Eleven soft keys are needed for a toy handset, between its circuit board and its top shell.

Datum: on the board's top face, midway between its sides and 25 mm up from its lower edge. The board runs from y = -25 to y = 26.

- Switches, 2.1 mm high, at (-32, 14), (-42, 3.5), (-23, 3.5), (-32, -6), (0, 2.5), (-9, -8), (9.5, -8.5), (25, 12), (39.5, 13), (25.5, -3), (41, -1.5).
- The shell has a rounded opening over each, about 9 to 14 mm across. Its outer face is 6.9 mm above the board at the three middle keys and 8.9 mm at the eight outer ones.
- Six ribs in the shell, 1 x 3 mm, come down to 0.8 mm above the board at (±32.5, 4.5), (±11, 2), (±19, -12).
- Soldered tabs, 1.4 mm wide, stand 0.8 mm high at (27.4, 4.5) and (27.4, -10.4).
- A signal lamp at (0, 14.3) stays uncovered.
- Four screw bosses of the shell, 4.6 mm across, stand on the board at (±17.5, 21.5) and (±38, -20).
- Just above the board, the shell's side walls come in to x = ±48.4 at y = -8.
- Small fingers, sticky hands; no loose parts.

Make 100,000 a year.

Separate caps would mean eleven loose parts to fit. One silicone pressing gives caps, springs and a cover for the board together.

- **Sheet:** 0.9 mm thick. The shell's ribs stop at 0.8 mm, so they pinch it by 0.1 mm and hold it without glue. Its edge dips below the lamp, and two 2.4 mm holes clear the soldered tabs. Its sides stop at x = ±48, which leaves 0.4 mm to the shell's side walls; at ±48.5 its corners at y = -8 would run up to 0.1 mm into them.
- **Springs:** each cap stands on a sloping skirt about 0.7 mm thick, which flexes under a finger and lifts the cap again.
- **Caps:** hollow, with walls near 1.4 mm, so they cure evenly and use less silicone. Outer keys are 10.9 mm high and middle ones 9.1 mm, so all stand about 2 mm out of the shell. They clear their openings by 0.3 to 0.4 mm.
- **Plungers:** 3 mm across, ending 0.2 mm above the switches, so no key rests pressed. Small switches commonly take 1.6 to 2.6 N to click. Those of the outer keys are 7 mm long, and in silicone of 50 Shore A (2.5 MPa) they would buckle at about 2 N if they were 2.4 mm across; at 3 mm they bear over 4 N. No wider: at (-42, 3.5) the mould's core, which fills the gap between plunger and cap wall, is already down to 0.65 mm.

Silicone stretches off the mould's cores, which the hollow caps need.

The model, in CadQuery:

```python
"""Key mat. Eleven hollow keys on thin skirts, each with a plunger over its switch; Z = 0 lies on the board."""

import math
import cadquery as cq

RIB_DRAFT = 0.7
BOSS = 4.6
BOARD = (52, 32, 1.2)
REMOTE_LEVELS = (15, 18.4, 26.5)  # seam, underside of the board, face
REMOTE_SCREWS = [(-17.5, 21.5), (17.5, 21.5), (-38, -20), (38, -20)]
MAT = [(48, -8), (48, 15), (39, 21.5), (22, 21.5), (14, 14), (10, 11), (-10, 11), (-14, 14), (-22, 21.5), (-39, 21.5), (-48, 15), (-48, -8), (-37, -14.5), (-24, -14.5), (-20, -16.5), (20, -16.5), (24, -14.5), (37, -14.5)]
MAT_THICK = 0.9
KEYS = [  # centre, then the circles that the outline is wrapped round; caps and mat are one moulding
    ((-32, 14), (-3.4, -1.2, 3), (3.4, -1.2, 3), (2.4, 1.6, 3), (-2.4, 1.6, 3)),
    ((-42, 3.5), (-0.6, -2, 3.6), (1.2, -1.4, 3.2), (0.4, 2.6, 3.4)),
    ((-23, 3.5), (-2, -3.4, 2.4), (1.6, -0.4, 3.2), (1.2, 2.8, 2.6), (-2, 2.8, 2.6)),
    ((-32, -6), (-2.6, -1.8, 3), (2.6, -1.8, 3), (0, 2.2, 3)),
    ((0, 2.5), (0, -3, 3.6), (3, 2.6, 3), (-3, 2.6, 3)),
    ((-9, -8), (-1, -0.6, 3.7), (1.2, -0.6, 3.6), (0, 1, 3.4)),
    ((9.5, -8.5), (-1.6, -0.4, 3.6), (1.8, -1, 3.4), (0, 1, 3.6)),
    ((25, 12), (-1.2, -0.6, 4.2), (1.6, -0.4, 4), (0.2, 1.4, 3.8)),
    ((39.5, 13), (-2, -0.8, 3.4), (2, -0.2, 3.6), (0.8, 1.2, 3.2)),
    ((25.5, -3), (-2.4, 0, 3.4), (2.8, -2.2, 2.8), (1.8, 1.8, 3.4)),
    ((41, -1.5), (-2.2, -2, 2.8), (2.4, -1.6, 2.8), (2, 2.2, 2.6), (-1.6, 2.2, 2.6)),
]
BAY = (-27.8, 27.8, -14.4, 15.4)
CELL_PITCH = 14.8
KEY_SWITCH = 2.1
BAY_ROOF = REMOTE_LEVELS[1] - 1.6
BAY_END, BAY_MIDDLE = BAY[1] - BAY_ROOF * math.tan(math.radians(RIB_DRAFT)), (BAY[2] + BAY[3]) / 2
CONTACT = (10, 0.3)
TAB = 1.4
TAB_AT = 3.45
CONTACT_TABS = [(BAY_END - CONTACT[1] / 2, BAY_MIDDLE + side * CELL_PITCH / 2 - TAB_AT) for side in (1, -1)]


def slope(height, draft):
    return abs(height) * math.tan(math.radians(draft))


def plunger(p, z0, z1, d, draft):
    """A pin from z0 up to z1: d across at its foot, and wider upward by the draft."""
    return cq.Solid.makeCone(d / 2, d / 2 + slope(z1 - z0, draft), z1 - z0, cq.Vector(*p, z0), cq.Vector(0, 0, 1))


def ring(circles, z, grow):
    """A closed outline at height z, wrapped counterclockwise round circles (x, y, radius) and grown outward."""
    circles = [(x, y, r + grow) for x, y, r in circles]
    count = len(circles)
    angles = []  # outward direction of the straight side after each circle
    for k, (x, y, r) in enumerate(circles):
        x2, y2, r2 = circles[(k + 1) % count]
        angles.append(math.atan2(y2 - y, x2 - x) - math.acos((r - r2) / math.hypot(x2 - x, y2 - y)))

    def on(k, angle):
        x, y, r = circles[k % count]
        return (x + r * math.cos(angle), y + r * math.sin(angle))

    outline = cq.Workplane("XY", origin=(0, 0, z)).moveTo(*on(0, angles[-1]))
    for k, angle in enumerate(angles):
        middle = angles[k - 1] + (angle - angles[k - 1]) % math.tau / 2
        outline = outline.threePointArc(on(k, middle), on(k, angle)).lineTo(*on(k + 1, angle))
    return outline.close().val()


def tiers(circles, *levels):
    """A solid through one outline at several levels (z, grown by)."""
    return cq.Solid.makeLoft([ring(circles, z, grow) for z, grow in levels], True)


def key_outline(key):
    centre, *corners = key
    return [(centre[0] + x, centre[1] + y, r) for x, y, r in corners]


_, board, top = REMOTE_LEVELS
mat = cq.Workplane("XY").polyline(MAT).close().extrude(MAT_THICK)
for key in KEYS:
    outline, high = key_outline(key), top - board - BOARD[2] + (4 if abs(key[0][0]) > 15 else 2.2)
    mat = (
        mat.union(tiers(outline, (0.5, 1), (MAT_THICK, 1), (2.2, 0), (high - 0.7, -0.05), (high, -0.7)))
        .cut(tiers(outline, (-0.5, 0.55), (0.4, 0.55), (2, -0.7), (2.4, -1.3), (high - 1.6, -1.4)))
        .union(plunger(key[0], KEY_SWITCH + 0.2, high - 1, 3, 1))  # slimmer, it would buckle before the switch clicks
    )

holes = cq.Workplane("XY", origin=(0, 0, -1))
mat = mat.cut(holes.pushPoints(REMOTE_SCREWS).circle((BOSS + 0.4) / 2).extrude(3))
holes = cq.Workplane("XY", origin=(0, 0, -1))
mat = mat.cut(holes.pushPoints(CONTACT_TABS).circle((TAB + 1) / 2).extrude(3))

result = mat
```
